- Near half of a hand hoist's housing; a mirrored half meets it at z = 0. Outdoors, rain and grit. 1,200 a year.
- Datum: x from the anchor pin toward the load, y up from the rope, z out from the joint face (mm).
- Anchor pin: 28 mm, at (0, −1), 16 kN on this half, no break below 64 kN. A 14 mm sling passes between the halves.
- Crank bush: 32 mm outside, at (137, 0), 23 kN. Lever bush: 17 mm outside, at (78, 38).
- Two sliding shoes, 24 × 17, reach z = 33.75. Their centres run x 358.5 to 373.4 and 451.6 to 466.5, at y = −40.
- Rope sleeve: 36 mm with a 44 mm collar, ending at x = 634.
- A 6 mm guide pin reaches z = 17.5 and slides 64 mm from (459, 91) toward the anchor, rising 11°.
- A 13 mm thick lever swings out of the top near x = 370.
- A 16 mm wire rope runs from the sleeve along y = 0, z = 0, and is led out 40 mm lower, under the anchor pin.
- The forward lever's drive links, at z = 20.5 to 25.5, stop against this half at each end of the stroke: a 25 mm eye at (152.2, 74.5) and a 32 mm eye at (60.2, 62.1).
- Release pin: 6 mm, at (462, 80.5), reaching z = 20. An M4 eye screw for the anchor pin's chain stands outside at (56, 3).
- Whole hoist: 25 kg at most.

Mass and a hollow, bossed shape point to aluminium. At 1,200 a year a gravity die pays, so this is A356, heat treated to T6, with 5.5 mm walls, 2° of draft and rounded roots.

The anchor pull sets the ear. The wall swells inward to 11 mm there and a boss stands outside it, which makes 23 mm of bearing: 64 kN / (28 × 23) = 99 MPa. The ears still leave 42 mm for the sling.

The shoes need tracks 34.25 mm deep, but the plain side is only 32 mm from the joint, so a raised panel covers them. Its slope leaves only 2.4 mm of wall at the tracks' lower edges; the shoes clear the track floor by 0.5 mm but press on the sides. In the block nearer the anchor, the rope pulls 32.3 mm above the crank pin, which is 228 mm from the shoes. At 32 kN each of them therefore presses on the lower side with 32 × 32.3 / 228 / 2 = 2.3 kN, right beside the thin spot. The top of the slope must come down from y = −34 to −47, which leaves 5.7 mm there. Tracks and guide-pin groove are milled from solid metal and need no draft.

Seven screw columns close the halves. One dowel hole is round and the other is an 8 × 9 mm slot pointing at it, so the halves still close if their hole distances differ slightly.

The model, in build123d:

```python
"""Front case."""

from functools import cache
from math import acos, asin, atan2, cos, degrees, radians, sin, sqrt, tan
from build123d import *

def lean(length, angle):
    """A step in the side view that leans by angle from upright toward the load."""
    return Vector(length * sin(radians(angle)), length * cos(radians(angle)))


def heading(a, b):
    return degrees(atan2(b.Y - a.Y, b.X - a.X))


def hinged(a, to_a, b, to_b):
    """The pin that joins two links from a and b, on the left of the way from a to b."""
    span = (b - a).length
    return a + lean(to_a, 90 - heading(a, b) - degrees(acos((span**2 + to_a**2 - to_b**2) / (2 * span * to_a))))


CASE_DISCS = [((0, -1), 31), ((148, -76), 30), ((577, -76), 30), ((583, 35), 38), ((347, 82), 40), ((72, 60), 30)]
CASE_HALF, DRAFT, EDGE_R, ROOT_R, BLEND_R = 32, 2, 4, 2.5, 1.5
WALL, RIM, COLUMN_R = 5.5, 6, 9.5
ROOM = CASE_HALF - WALL
ANCHOR, LEVER_SHAFT, CRANK_SHAFT = Vector(0, -1), Vector(78, 38), Vector(137, 0)
RIB_TOP, LEVER_BOSS_TOP, CRANK_BOSS_TOP = 44, 42, 41  # ear, rib and panel are level
EAR_R, LEVER_BOSS_R, CRANK_BOSS_R, BOSS_DRAFT = 30, 20, 28, 8
RIB_PATH, RIB_W, RIB_DRAFT = [(24, 6), (138, 30), (360, 30)], 9, 12
PANEL_X, PANEL_TOP, PANEL_KNEE, PANEL_FOOT = (341, 547), 34.5, -34, -59
PLAQUE_AT, PLAQUE = (251, -10), (106, 38, 0.5)
SLOT_X, SLOT_HALF = (199, 468), 11
NOSE_END, NOSE_R = 634, 28
SCREWS = [Vector(p) for p in [(189, 94), (477, 87), (603, 54), (592, -90), (357, -97), (167, -97), (91, -23)]]
SCREW_SEAT, POCKET_R = 22, 9.5
SCREW_HOLE = 8.5
DEFLECTOR = [((14, -29), 2.5), ((112, -110), -120), ((102, 13.5), 3), ((62, 22), -12), ((42, 28), 3), ((6, 3), -30)]
FULCRUM_R = 7.5  # the screw column over which the rope bends is slimmer
BAY_WALL, BAY_RAMP, BAY_SLANT = 11, (34, 62), 20  # the wall swells inward toward the ears, in line with their pull
DOWELS = [Vector(45, 1), Vector(540, -98)]
DOWEL_D = 8
DOWEL_DEPTH = 12
DOWEL_FLOAT, RELEASE_PIN_PLAY = 0.5, 0.4  # in the front half, so that the halves close whatever their holes' distances stray
BRIDGE_X = 158  # the top rim begins here
ROPE_EXIT = 62  # the bottom rim begins here
EYE = Vector(56, 3)
EYE_THREAD, EYE_DEPTH = 4, 11
PLATE, LEVER_T, GAP = 5, 6, 0.25
LOWER_JAW_HALF = 14
INNER = LOWER_JAW_HALF + GAP  # clamp levers
OUTER = INNER + LEVER_T + GAP  # slides and links
PLAY = 0.1
FORWARD_LEAN, FORWARD_SWING = 33.5, 70  # the forward lever's lean at the end of its swing toward the load, and its whole swing
DRIVE_ARM = 30
LEVER_BUSH_D = 17
CRANK_BUSH_D = 32
THROW, CRANK_ARM, CRANK_LEAN, EYE_R = 33, 76, 11.5, 12.5
BUSH_FACE, FLANGE_T, CRANK_FLANGE_D, LEVER_FLANGE_D = OUTER + PLATE + 0.3, 1.5, 42, 22  # the crank bushes' flanges keep the slides on their pins
BUSH_SEAT = BUSH_FACE + FLANGE_T
DRIVE_PINS = LEVER_SHAFT + lean(DRIVE_ARM, FORWARD_LEAN), CRANK_SHAFT + lean(CRANK_ARM, CRANK_LEAN)
DRIVE_LINK, DRIVE_EYE_R = (DRIVE_PINS[1] - DRIVE_PINS[0]).length, 16
STOPS = [(DRIVE_PINS[1], EYE_R, 97), (LEVER_SHAFT + lean(DRIVE_ARM, FORWARD_LEAN - FORWARD_SWING), DRIVE_EYE_R, FORWARD_LEAN - FORWARD_SWING - 90)]
STOP_R, STOP_TOP, STOP_FOOT = 12, OUTER - 0.5, ROOM - 0.5
BLOCKS, CAM_PITCH = (Vector(358.5, -40), Vector(542.5, -40)), 76  # the pivots nearer the load
PIVOTS = [(block - Vector(CAM_PITCH, 0), block) for block in BLOCKS]
LONG_PIVOTS = (PIVOTS[0][1], PIVOTS[1][0])
CONTROL = Vector(0, 100)
OPENING = 31
SHOE = (24, 17, 8)
TRACK_PLAY = 0.4
TRACK_R = 4.5
SHOE_LAYER = OUTER + PLATE + GAP
TRACK_FLOOR = SHOE_LAYER + SHOE[2] + 0.5
REVERSE_LEAN = 26
REVERSE_PITCH = 14.5
LINK_PIN_ASIDE = 3
REVERSE_PLACES = [Vector(0, 0), Vector(LINK_PIN_ASIDE, REVERSE_PITCH), Vector(0, 2 * REVERSE_PITCH)]
REVERSE_PINS = [LONG_PIVOTS[0] + CONTROL + place.rotate(Axis.Z, -REVERSE_LEAN) for place in REVERSE_PLACES]
ALONG = (Vector(CASE_DISCS[4][0]) - Vector(CASE_DISCS[3][0])).normalized()  # up the top of the case
GUIDE_PIN, GUIDE_PIN_D, GUIDE_PIN_LENGTH, GUIDE_PLAY, RIB_R = Vector(459, 91), 6, 35, 0.3, 7  # runs in a groove on each side of the slot
GROOVE_FLOOR = GUIDE_PIN_LENGTH / 2 + 0.5
RELEASE_PIN = Vector(462, 80.5)
RELEASE_PIN_D = 6
RELEASE_PIN_DEPTH = 22
LATCH_DEPTH = 1.2
PUSH_LINK = (GUIDE_PIN - REVERSE_PINS[1]).length
SLEEVE_D = 36
SLEEVE_LENGTH = 26
SLEEVE_COLLAR_D = 44
SLEEVE_COLLAR = (9, 15)
SLEEVE_PLAY = 0.6
MOUTH, NOSE_BORE = NOSE_END - SLEEVE_LENGTH, SLEEVE_D / 2 + SLEEVE_PLAY
ANCHOR_HOLE = 28.5
LOW = (Align.CENTER, Align.CENTER, Align.MIN)


def belt(*discs):
    """The face inside a belt laid anticlockwise round (centre, radius) discs; a negative radius is a hollow corner."""
    discs, runs = [(Vector(c), r) for c, r in discs], []
    for (a, ra), (b, rb) in zip(discs, discs[1:] + discs[:1]):
        way = radians(heading(a, b)) + asin((ra - rb) / (b - a).length)
        out = Vector(sin(way), -cos(way))
        runs.append(Edge.make_line(a + out * ra, b + out * rb))
    bends = [Edge.make_tangent_arc(p @ 1, p % 1, q @ 0) for p, q in zip(runs, runs[1:] + runs[:1])]
    return Face(Wire([edge for pair in zip(runs, bends) for edge in pair]))


def bent_bar(path, width, radius):
    """A round-ended band along a path of three points."""
    a, b, c = map(Vector, path)
    if (b - a).cross(c - b).Z < 0:
        a, c = c, a
    inward = ((a - b).normalized() + (c - b).normalized()).normalized()
    centre = b + inward * (radius + width / 2) / inward.cross((a - b).normalized()).length
    return belt((a, width / 2), (centre, radius + width), (c, width / 2), (centre, -radius))


def crank_lean(forward_lean):
    """How far the crank leans for a lean of the forward lever."""
    return 90 - heading(CRANK_SHAFT, hinged(LEVER_SHAFT + lean(DRIVE_ARM, forward_lean), DRIVE_LINK, CRANK_SHAFT, CRANK_ARM))


def opened(place, angle):
    """A place on a clamp lever that has turned by angle from shut."""
    return place.rotate(Axis.Z, angle)


def release_travel(angle):
    """How far the release lever has slid when both blocks have opened by angle."""
    to_pin = REVERSE_PINS[1] + opened(CONTROL, angle) - CONTROL - GUIDE_PIN
    return round(to_pin.dot(ALONG) - sqrt(PUSH_LINK**2 - to_pin.cross(ALONG).length ** 2), 1)


SLIDE_TRAVEL = round(THROW * (sin(radians(CRANK_LEAN)) - sin(radians(crank_lean(FORWARD_LEAN - FORWARD_SWING)))), 1)
TRACK_LENGTH = SHOE[0] + SLIDE_TRAVEL + 2  # the shoes never reach the ends
TRACKS = [pivot + Vector(way * SLIDE_TRAVEL / 2, 0) for pivot, way in zip(LONG_PIVOTS, (1, -1))]
LATCHED = release_travel(OPENING)
RELEASE_TRAVEL = round(LATCHED + LATCH_DEPTH + 0.5, 1)


def drafted(face, z0, z1, draft=DRAFT, edge=0):
    """A face raised from z0 to z1 with draft, its far edge rounded."""
    with BuildPart(mode=Mode.PRIVATE) as block:
        extrude(face.moved(Pos(0, 0, z0)), amount=abs(z1 - z0), dir=(0, 0, z1 - z0))
        sides = block.faces().filter_by(lambda f: abs(f.normal_at().Z) < 0.5)
        add(block.part.solid().draft(sides, Plane((0, 0, z0), z_dir=(0, 0, z1 - z0)), draft), mode=Mode.REPLACE)
        if edge:
            fillet(level(block, z1), edge)
    return block.part


def disc(centre, radius):
    return Face(Wire.make_circle(radius)).moved(Pos(centre))


def level(shape, z):
    return shape.edges().filter_by_position(Axis.Z, z - 0.01, z + 0.01)


@cache
def case_room():
    """The hollow of a case half; it is open round the anchor pin and the forward lever."""
    with BuildSketch() as plan:
        add(belt(*[(c, r - RIM) for c, r in CASE_DISCS]))
        Polygon((-60, -100), (ROPE_EXIT - 20, -100), (ROPE_EXIT + 12, -40), (BRIDGE_X, 60), (BRIDGE_X, 160), (-60, 160), align=None)
        with Locations(SCREWS[:-1] + DOWELS[1:]):
            Circle(COLUMN_R, mode=Mode.SUBTRACT)
        add(belt((GUIDE_PIN + ALONG * RELEASE_TRAVEL, RIB_R), (GUIDE_PIN, RIB_R)), mode=Mode.SUBTRACT)
        add(belt((RELEASE_PIN, RIB_R - 1), (SCREWS[1], COLUMN_R - 1), (GUIDE_PIN, RIB_R - 1)), mode=Mode.SUBTRACT)
        for step in (-5, 7, -2):  # rounds the hollow corners to 5 and the proud ones to 2
            offset(amount=step)
        add([disc(SCREWS[-1], FULCRUM_R), belt(*DEFLECTOR)], mode=Mode.SUBTRACT)
    with BuildPart() as room:
        add(drafted(plan.face(), 0, ROOM + 1))
        with BuildSketch(Plane.XZ.rotated((0, 0, BAY_SLANT))) as side:
            Polygon((-120, -1), (700, -1), (700, ROOM), (BAY_RAMP[1], ROOM), (BAY_RAMP[0], CASE_HALF - BAY_WALL), (-120, CASE_HALF - BAY_WALL), align=None)
            fillet(side.vertices().filter_by_position(Axis.X, *BAY_RAMP), 40)
        extrude(amount=400, both=True, mode=Mode.INTERSECT)
        fillet(room.edges().filter_by(lambda e: e.center().Z > 0.7 * ROOM and abs((e % 0).dot(lean(1, -BAY_SLANT))) < 0.9999), ROOT_R)
    return room.part


@cache
def case_relief():
    """Long rib, shaft bosses and raised panel, blended into the side wall."""
    (left, right), rise = PANEL_X, RIB_TOP - CASE_HALF
    with BuildPart() as panel:
        with BuildSketch(Plane.XY.offset(CASE_HALF)):
            Polygon((left, PANEL_FOOT), (right, PANEL_FOOT), (right, PANEL_TOP), (left, PANEL_TOP), align=None)
        with BuildSketch(Plane.XY.offset(RIB_TOP)):
            top = PANEL_TOP - rise * tan(radians(RIB_DRAFT))
            Polygon((left + 5, PANEL_KNEE), (right - 4, PANEL_KNEE), (right - 4, top), (left + 5, top), align=None)
        loft(ruled=True)
        fillet(panel.edges().filter_by(lambda e: abs((e % 0).Z) > 0.1 and e.center().X > right - 5), 4)
    with BuildPart() as relief:
        add(drafted(bent_bar(RIB_PATH, RIB_W, 40), CASE_HALF, RIB_TOP, RIB_DRAFT))
        add(panel.part)
        fillet(level(relief, RIB_TOP), 1)
        add(drafted(belt((LEVER_SHAFT, LEVER_BOSS_R), ((61, 14), 3), ((97, 21), 3)), CASE_HALF, LEVER_BOSS_TOP, BOSS_DRAFT, 1.5))
        add(drafted(belt((CRANK_SHAFT, CRANK_BOSS_R), ((161, 30), 3), ((140, 30), 3), ((113, 25), 3)), CASE_HALF, CRANK_BOSS_TOP, BOSS_DRAFT, 1.5))
        with Locations((300, 0, CASE_HALF - 2)):
            Box(700, 200, 2, align=LOW)
        fillet([e for e in level(relief, CASE_HALF) if e.length < 400 and abs(e.center().Y) < 90 and 0 < e.center().X < 600], ROOT_R)
        split(bisect_by=Plane.XY.offset(CASE_HALF))
    return relief.part


def pocket_plan(screw):
    """A screw's pocket: round, and open toward the rim where the screw stands near it."""
    way = belt(*CASE_DISCS).outer_wire().closest_points(screw)[0] - screw
    if way.length > 2 * POCKET_R:
        return disc(screw, POCKET_R)
    return belt((screw, POCKET_R), (screw + way.normalized() * 20, POCKET_R + 3))


@cache
def case_outside():
    """A case half before it is hollowed; the outside is toward +z."""
    with BuildPart() as case:
        add(drafted(belt(*CASE_DISCS), 0, CASE_HALF, edge=EDGE_R))
        add(case_relief())
        add(drafted(disc(ANCHOR, EAR_R), ROOM, RIB_TOP, 3, ROOT_R))
        fillet(case.edges(Select.NEW), BLEND_R)
        with BuildSketch(Plane((*PLAQUE_AT, CASE_HALF))):
            Rectangle(*PLAQUE[:2])
        extrude(amount=PLAQUE[2], taper=DRAFT)
        with BuildSketch():
            Polygon((MOUTH, 0), (NOSE_END, 0), (NOSE_END, NOSE_BORE), (NOSE_END - 1, NOSE_R - 2), (NOSE_END - 3, NOSE_R), (MOUTH, NOSE_R + 2), align=None)
        revolve(axis=Axis.X, revolution_arc=180)
        fillet([edge for edge in case.edges(Select.NEW) if edge.center().Z > 0.1], BLEND_R)
        add([drafted(pocket_plan(screw), CASE_HALF + 1, SCREW_SEAT, 3, BLEND_R) for screw in SCREWS], mode=Mode.SUBTRACT)
    return case.part


@cache
def case_casting():
    """What both case halves have in common before they are drilled."""
    with BuildPart() as hollow:
        add(case_room())
        # Bosses behind the screw pockets
        for screw in SCREWS:
            add(drafted(disc(screw, POCKET_R + 5), ROOM + 0.5, SCREW_SEAT - WALL, 5, 2), mode=Mode.SUBTRACT)
            fillet(hollow.edges(Select.NEW), BLEND_R)
        # Stop pads
        for eye, r, way in STOPS:
            add(drafted(belt((eye + lean(r - 2, way), STOP_R), (eye + lean(r + 10, way + 8), STOP_R - 4)), ROOM + 0.5, STOP_TOP, 5, 1), mode=Mode.SUBTRACT)
            fillet(hollow.edges(Select.NEW), BLEND_R)
        # Bore of the nose, with a groove for the collar of the rope guide
        with BuildSketch() as bore:
            a, b, r = MOUTH + SLEEVE_COLLAR[0] - SLEEVE_PLAY, MOUTH + SLEEVE_COLLAR[1] + SLEEVE_PLAY, SLEEVE_COLLAR_D / 2 + BLEND_R
            Polygon((MOUTH - 4, 0), (NOSE_END + 1, 0), (NOSE_END + 1, NOSE_BORE), (b + 0.3, NOSE_BORE), (b, r), (a, r), (a - 0.3, NOSE_BORE), (MOUTH - 4, NOSE_BORE), align=None)
            fillet(bore.vertices().group_by(Axis.Y)[-1], BLEND_R)
        revolve(axis=Axis.X, revolution_arc=180)
        # Lever slot
        add(drafted(belt(*[((x, y), 2) for x, y in [(SLOT_X[0] + 2, 92), (380, 70), (SLOT_X[1] - 2.5, 70), (SLOT_X[1] - 2, 135), (SLOT_X[0] + 2, 135)]]), 0, SLOT_HALF))
        # The back of the panel
        add(drafted(belt(*[((x, y), 6) for x, y in [(PANEL_X[0] + 16, -7), (PANEL_X[1] - 16, -7), (PANEL_X[1] - 16, 20), (PANEL_X[0] + 16, 20)]]),
                    ROOM, RIB_TOP - WALL, 5, ROOT_R))
    return case_outside() - hollow.part


def guide_groove():
    """Milled from the solid; its ends stop the release lever."""
    return belt(*[(GUIDE_PIN + ALONG * along, GUIDE_PIN_D / 2 + GUIDE_PLAY) for along in (GUIDE_PLAY, RELEASE_TRAVEL - GUIDE_PLAY)])


def dowel_slot():
    """For the second dowel: it points at the first, and fits across its width only."""
    along = (DOWELS[1] - DOWELS[0]).normalized() * DOWEL_FLOAT
    return belt((DOWELS[1] - along, DOWEL_D / 2), (DOWELS[1] + along, DOWEL_D / 2))


def case_holes():
    """Bores, seats, stop faces, the release lever's groove and the tracks, the same in both halves."""
    with BuildPart() as holes:
        for places, d in [([ANCHOR], ANCHOR_HOLE), ([LEVER_SHAFT], LEVER_BUSH_D), ([CRANK_SHAFT], CRANK_BUSH_D), (SCREWS, SCREW_HOLE)]:
            with Locations(places):
                Cylinder(d / 2, RIB_TOP, align=LOW)
        for places, d, depth in [([RELEASE_PIN], RELEASE_PIN_D, RELEASE_PIN_DEPTH), (DOWELS, DOWEL_D, DOWEL_DEPTH),
                                 ([CRANK_SHAFT], CRANK_FLANGE_D + 1, BUSH_SEAT), ([LEVER_SHAFT], LEVER_FLANGE_D + 1, BUSH_SEAT)]:
            with Locations(places):
                Cylinder(d / 2, depth, align=LOW)
        extrude(guide_groove(), GROOVE_FLOOR)
        for eye, r, _ in STOPS:
            with Locations(eye):
                Cylinder(r + PLAY, STOP_FOOT, align=LOW)
        with BuildSketch():
            with Locations(TRACKS):
                RectangleRounded(TRACK_LENGTH, SHOE[1] + TRACK_PLAY, TRACK_R)
        extrude(amount=TRACK_FLOOR)
    return holes.part


with BuildPart() as case:
    add(case_casting())
    add(case_holes(), mode=Mode.SUBTRACT)
    extrude(dowel_slot(), DOWEL_DEPTH, mode=Mode.SUBTRACT)
    with Locations(RELEASE_PIN):
        Cylinder((RELEASE_PIN_D + RELEASE_PIN_PLAY) / 2, RELEASE_PIN_DEPTH, align=LOW, mode=Mode.SUBTRACT)
    with Locations((EYE.X, EYE.Y, CASE_HALF)):
        Hole(EYE_THREAD / 2, EYE_DEPTH)

result = case.part
```
